Background: each arm of a mini quadcopter is open underneath, and a cover must keep grass and fingers out of its gears. Every gram costs flight time. Datum, in mm: hinge axis at ground level, x outward, z up.

- The opening's edge is at z 11.5: a drum of 12.4 radius about x 34.2, tapering to a flat back at x 16.2, 14.4 wide. Its wall is 0.9.
- Inside that wall, 60° to each side of the tip, beads stand in by 0.25, with crests up to z 13.8.
- From x 16 toward the hinge the opening is a channel 7.4 wide, its edge at z 17.1. A boss at x 14, face z 18.1, takes a 1.4 x 5 mm screw.
- The 8 mm motor at x 22.65 has its underside at z 20.5 and must be kept from dropping. Its pinion is 4.4 across, down to z 15.3.
- The 20 mm gear's hub reaches down to z 16.1.
- Cooling air must get out below.
- 800,000 a year, fitting arms of both hands.

PP is the lightest of the common moulding plastics, and it lets clips bend without cracking. The plate is 0.8 mm thick. It is symmetrical about the arm's centre line, so one moulding fits both hands.

One screw at the hinge end holds the cover. Its head sits in a well with 1.2 mm of plastic under it. A second screw at the tip would cost time 800,000 times a year, so two clips snap over the arm's beads there. A low lip inside the drum's wall locates the plate.

A finger 9 mm tall rises from the plate to z 20.5 and holds the motor up. It stands on the hinge side of the pinion and clears the teeth by about 0.4 mm.

Seventy holes of 1.5 mm, spread over the plate, let the air out. Nine holes of about 5 mm would save another 0.05 g and be too small for a finger, but not for grass: a blade is some 2 to 5 mm wide, and the gear's hub turns only 4.6 mm above the plate. A 1.5 mm hole is 0.5 mm too narrow for even the slimmest of these blades. The seventy holes' 124 mm² is still more than the 115 mm² or so of vents in the arm's top, where the air comes in. Toward the hinge, the cover steps up to close the channel.

The model, in FreeCAD:

```python
"""Gear cover."""

import math
import FreeCAD as App
import Part
from FreeCAD import Vector

WALL = 0.9
DRAFT = 1.0
FINE_DRAFT = 0.8
SMALL_HOLE = 1.6
SMALL_BOSS = 3.0
ARM_LENGTH = 34.2
NECK_W = 9.6
NECK_LOW = 17.1
NECK_WALL = 1.1
POD_R, POD_BACK, POD_BACK_HALF = 12.4, 18, 7.2
COVER_Z = 10.7
POD_LOW = 11.5
TOWER_TOP = 37.7
TOWER_CAP = 1.2
POD_X = ARM_LENGTH - POD_BACK
COVER_SCREW_X, COVER_TOP = POD_X - 2.2, NECK_LOW + 1
CLIP_ANGLE, CLIP_W, CLIP_Z, CLIP_BEAD = 60, 4, 13.8, 0.25  # the gear cover's clips and the pod's beads, low enough to strip from their moulds
MODULE = 0.3
PINION_TEETH = 12
GEAR_TEETH = 65
MOTOR_X = ARM_LENGTH - MODULE * (PINION_TEETH + GEAR_TEETH) / 2
MOTOR_LENGTH = 16
MOTOR_Z = TOWER_TOP - TOWER_CAP - MOTOR_LENGTH
GEAR_Z = 16.9
AIR_HOLE, AIR_PITCH = 1.5, 2.3  # narrower than a blade of grass


def polar(radius, angle):
    return Vector(radius * math.cos(math.radians(angle)), radius * math.sin(math.radians(angle)), 0)


def lean(height, draft=DRAFT):
    return abs(height) * math.tan(math.radians(draft))


def polygon(points):
    return Part.makePolygon(points + points[:1])


def oblong(x0, x1, y0, y1, z, inset=0):
    """A rectangle at height z, drawn in by inset."""
    x0, x1, y0, y1 = x0 + inset, x1 - inset, y0 + inset, y1 - inset
    return polygon([Vector(x0, y0, z), Vector(x1, y0, z), Vector(x1, y1, z), Vector(x0, y1, z)])


def drafted(x0, x1, y0, y1, z0, z1, draft=DRAFT):
    """A plan carried from z0 to z1, narrowing by its draft on the way."""
    return Part.makeLoft([oblong(x0, x1, y0, y1, z0), oblong(x0, x1, y0, y1, z1, lean(z1 - z0, draft))], True, True)


def turned(profile):
    """A body of revolution about z from (radius, z) points."""
    face = Part.Face(polygon([Vector(r, 0, z) for r, z in profile]))
    return face.revolve(Vector(0, 0, 0), Vector(0, 0, 1), 360)


def pin(d, z0, z1, draft):
    """A boss or bore of diameter d at its tip z0, widening by its draft to its root z1."""
    return Part.makeCone(d / 2, d / 2 + lean(z1 - z0, draft), abs(z1 - z0), Vector(0, 0, z0), Vector(0, 0, z1 - z0))


def pod_plan(radius, back, half):
    """A drum round the rotor that tapers to a flat back."""
    angle = math.degrees(math.atan2(half, -back) - math.acos(radius / math.hypot(back, half)))
    touch = polar(radius, angle)
    points = [Vector(ARM_LENGTH + x, y, 0) for x, y in ((-back, -half), (touch.x, -touch.y), (radius, 0), (touch.x, touch.y), (-back, half))]
    return Part.Wire([
        Part.LineSegment(points[0], points[1]).toShape(),
        Part.Arc(points[1], points[2], points[3]).toShape(),
        Part.LineSegment(points[3], points[4]).toShape(),
        Part.LineSegment(points[4], points[0]).toShape(),
    ])


def pod_level(z, inset):
    return pod_plan(POD_R - inset, POD_BACK - inset, POD_BACK_HALF - 0.75 * inset).translated(Vector(0, 0, z))


CLIP_R = POD_R - WALL - lean(CLIP_Z - POD_LOW, FINE_DRAFT)


def at_clips(profile, width):
    """A short length of a ring round the rotor, from (radius, z) points, on each side of the pod's tip."""
    length = turned(profile).common(drafted(-width / 2, width / 2, 0, POD_R, POD_LOW, GEAR_Z))
    return [
        length.rotated(Vector(0, 0, 0), Vector(0, 0, 1), side * CLIP_ANGLE - 90).translated(Vector(ARM_LENGTH, 0, 0))
        for side in (-1, 1)
    ]


def make_gear_cover():
    """Closes the pod and, a step higher, the neck's channel."""
    half = NECK_W / 2 - NECK_WALL - 0.1
    plate = Part.Face(pod_level(COVER_Z, 0)).extrude(Vector(0, 0, POD_LOW - COVER_Z))
    plate = plate.makeChamfer(0.3, [e for e in plate.Edges if e.CenterOfMass.z < COVER_Z + 0.01])

    # lip inside the pod's wall
    lip = Part.makeLoft([pod_level(POD_LOW, WALL + 0.1), pod_level(POD_LOW + 0.9, WALL + 0.2)], True, True)
    lip = lip.cut(Part.Face(pod_level(POD_LOW, 2 * WALL + 0.1)).extrude(Vector(0, 0, 2)))

    # Two clips snap over the pod's beads, bear lightly on its wall and hold the end that is far from the screw
    crest, back, top = CLIP_R + 0.03, POD_R - 2 * WALL - 0.2, CLIP_Z + 1.3
    shank = crest - CLIP_BEAD
    clips = at_clips([
        (back, POD_LOW),
        (shank, POD_LOW),
        (shank, CLIP_Z),
        (crest, CLIP_Z + CLIP_BEAD),
        (crest, CLIP_Z + CLIP_BEAD + 0.2),
        (shank - 0.15, top),
        (back + lean(top - POD_LOW), top),
    ], CLIP_W)

    step = Part.Face(polygon([
        Vector(POD_X, -half, POD_LOW),
        Vector(POD_X + 1.2, -half, POD_LOW),
        Vector(POD_X + 0.9, -half, COVER_TOP),
        Vector(NECK_W / 2 + 0.2, -half, COVER_TOP),
        Vector(NECK_W / 2 + 0.2, -half, NECK_LOW),
        Vector(POD_X - 0.1, -half, NECK_LOW),
    ])).extrude(Vector(0, 2 * half, 0))

    screw = Vector(COVER_SCREW_X, 0, 0)
    boss = pin(SMALL_BOSS + 1.7, COVER_Z, NECK_LOW, FINE_DRAFT).translated(screw)
    bore = pin(SMALL_BOSS - 0.15, NECK_LOW - 0.2, COVER_Z, FINE_DRAFT).translated(screw)
    hole = Part.makeCylinder(SMALL_HOLE / 2, COVER_TOP - COVER_Z, Vector(COVER_SCREW_X, 0, COVER_Z))

    # A finger clamps the motor against its tower's cap, and small holes let out the air that enters by the pod's vents
    finger = drafted(MOTOR_X - 3.8, MOTOR_X - 2.7, -1.2, 1.2, MOTOR_Z, POD_LOW, -DRAFT)
    vent = pin(AIR_HOLE, POD_LOW, COVER_Z, DRAFT)
    rotor = Vector(ARM_LENGTH, 0, 0)
    places = [rotor, Vector(MOTOR_X, 0, 0)]
    for ring in range(1, 5):  # four rings under the gear
        places += [rotor + polar(ring * AIR_PITCH, k * 360 / (6 * ring)) for k in range(6 * ring)]
    # Four on each side of the pinion, clear of the finger and the lip
    for y in (-3.9, 3.9):
        for dy in (-AIR_PITCH / 2, AIR_PITCH / 2):
            places += [Vector(MOTOR_X - AIR_PITCH, y + dy, 0), Vector(MOTOR_X, y + dy, 0)]

    cover = plate.multiFuse([lip, step, boss, finger] + clips).removeSplitter()
    cover = cover.cut(bore).cut(hole)
    return cover.cut([vent.translated(place) for place in places]).removeSplitter()


result = make_gear_cover()
Part.show(result)
```
